- Job: closes an opening in the belly of a floor robot, through which two water hoses are pushed on a pump.
- Datum: floor under the body's centre; x forward, y left, z up, in mm.
- Bottom cover: skin from z 8.6 to 10.8 around the opening. One edge runs from (-112, 1) toward (-170, 22), the front edge from (-112, 1) to (-89, 77). The opening passes round the screw point and runs out at the cover's rim, radius 155.5.
- Chassis above: underside at z 12, with a slot 8 wide along the first edge, from 5 to 31 from its front corner. One screw point at (-107, 88): a 10.7 bore with its roof at z 14.3 and a pilot for a 2.9 screw.
- A water tank slides beneath with its top at z 8.2; nothing may hang below the skin.
- Drips and floor dust; opened only for service.
- 150,000 a year.

The hatch has to continue the cover's belly and open quickly, yet leave the tank's path free. I mould it in ABS with the same 2.2 mm skin and curved rim as its surroundings, and inset its outline by 0.3 mm along the opening's edges.

One edge needs no screw. Two tongues, each 8 mm wide and 1.1 mm thick, reach 3 mm over the cover's inner face with 0.1 mm of play. Shut, they end at z 12, level with the chassis's underside; the slot above gives them room to rise while the hatch is tilted. The hatch goes in tilted and swings shut about them. Screws at both ends would hold as well, but the second would have to be undone at each opening. The tongues only keep their edge from dropping; sideways, the opening's edges and the screw's well in its bore locate the hatch.

The single screw stands in a 7.4 mm well whose seat is at z 12.8. A head 2.4 mm high then ends at z 10.4, 1.8 mm above the outer skin, so the tank cannot catch it. The well's top enters the 10.7 mm bore of the chassis and rests against its roof.

The model, in FreeCAD:

```python
"""Hatch."""

import math
import FreeCAD as App
import Part
from FreeCAD import Vector

DRAFT = 0.6  # degrees, on every face over 3 mm high
CLEAR = 3.2
FLOOR_Z = 12
FLOOR_TOP = 14
COVER_R, COVER_Z, COVER_T, REAR_Z, REAR_X = 155.5, 7, 2.2, 8.6, -52
COVER_SEAT, HATCH_SCREW, HATCH_TONGUES = 12.8, (-107, 88), (6, 22)
HATCH = [(-170, 22), (-112, 1), (-89, 77), (-100.5, 81.5), (-100.8, 91), (-104.5, 94.5), (-109.5, 94.5), (-113, 91), (-113.5, 86.5), (-140, 92), (-170, 60)]


def poly(points, r, grow, z):
    """A counterclockwise polygon with its corners rounded by r, then offset outwards by grow."""
    corners = [Vector(x, y, z) for x, y in points]
    arcs = []
    for i, corner in enumerate(corners):
        u = (corner - corners[i - 1]).normalize()
        v = (corners[(i + 1) % len(corners)] - corner).normalize()
        nu, nv = Vector(u.y, -u.x, 0), Vector(v.y, -v.x, 0)
        middle = (nu + nv).normalize()
        side = 1 if u.cross(v).z > 0 else -1  # -1 at an inward corner
        t = r * math.tan(u.getAngle(v) / 2)
        centre = corner - u * t - nu * (side * r)
        radius = side * r + grow
        arcs.append([centre + n * radius for n in (nu, middle, nv)])
    edges = []
    for i, (start, through, end) in enumerate(arcs):
        edges.append(Part.Arc(start, through, end).toShape())
        edges.append(Part.LineSegment(end, arcs[(i + 1) % len(arcs)][0]).toShape())
    return Part.Wire(edges)


def lathe(points):
    """A section in (r, z), turned about Z."""
    section = Part.makePolygon([Vector(r, 0, z) for r, z in points + points[:1]])
    return Part.Face(section).revolve(Vector(0, 0, 0), Vector(0, 0, 1), 360)


def round_prism(point, d, z0, z1, draft=0):
    """A round of diameter d at z0, drawn to z1 and narrowing by the draft."""
    base = Vector(point[0], point[1], z0)
    if not draft:
        return Part.makeCylinder(d / 2, z1 - z0, base)
    top = d / 2 - (z1 - z0) * math.tan(math.radians(draft))
    return Part.makeCone(d / 2, top, z1 - z0, base)


REAR_IN = REAR_Z + COVER_T


def belly(lift):
    """All that lies above the bottom cover's skin at the rear, or above a face so much higher."""
    edge = COVER_R - lift
    body = lathe([(0, COVER_Z + lift), (140, COVER_Z + lift), (edge, 10.2 + 0.75 * lift), (edge, FLOOR_Z), (0, FLOOR_Z)])
    rear = Part.makeBox(REAR_X + 200, 400, REAR_Z + lift, Vector(-200, -200, 0))
    return body.cut(rear)


def hatch_edge():
    """The edge with the tongues, about which the hatch swings down."""
    (ax, ay), (bx, by) = HATCH[:2]
    angle = math.degrees(math.atan2(ay - by, ax - bx))
    return App.Placement(Vector(bx, by, 0), App.Rotation(Vector(0, 0, 1), angle))


edge = hatch_edge().toMatrix()
inside = REAR_IN

# the hoses are pushed on the pump through its opening
top = FLOOR_Z + 1
widening = (top - COVER_Z) * math.tan(math.radians(DRAFT))
outline = Part.makeLoft([poly(HATCH, 2, -0.3, COVER_Z), poly(HATCH, 2, -0.3 + widening, top)], True, True)
hatch = belly(0).cut(belly(COVER_T)).common(outline)

tongues = []
for x in HATCH_TONGUES:
    tongues.append(Part.makeBox(8, 2.85, 1.4, Vector(x, -3, inside - 0.2)).transformed(edge))
    tongues.append(Part.makeBox(8, 3.15, 1.1, Vector(x, -0.15, inside + 0.1)).transformed(edge))  # tongues over the cover
hatch = hatch.multiFuse(tongues).removeSplitter()

# screw well
hatch = hatch.fuse(round_prism(HATCH_SCREW, 10.4, REAR_Z + 1.5, COVER_SEAT + 1.5, DRAFT)).removeSplitter()
hatch = hatch.cut(round_prism(HATCH_SCREW, 7.4, COVER_Z - 1, COVER_SEAT, DRAFT))
hatch = hatch.cut(round_prism(HATCH_SCREW, CLEAR, COVER_SEAT, FLOOR_TOP + 1))

result = hatch.removeSplitter()
Part.show(result)
```
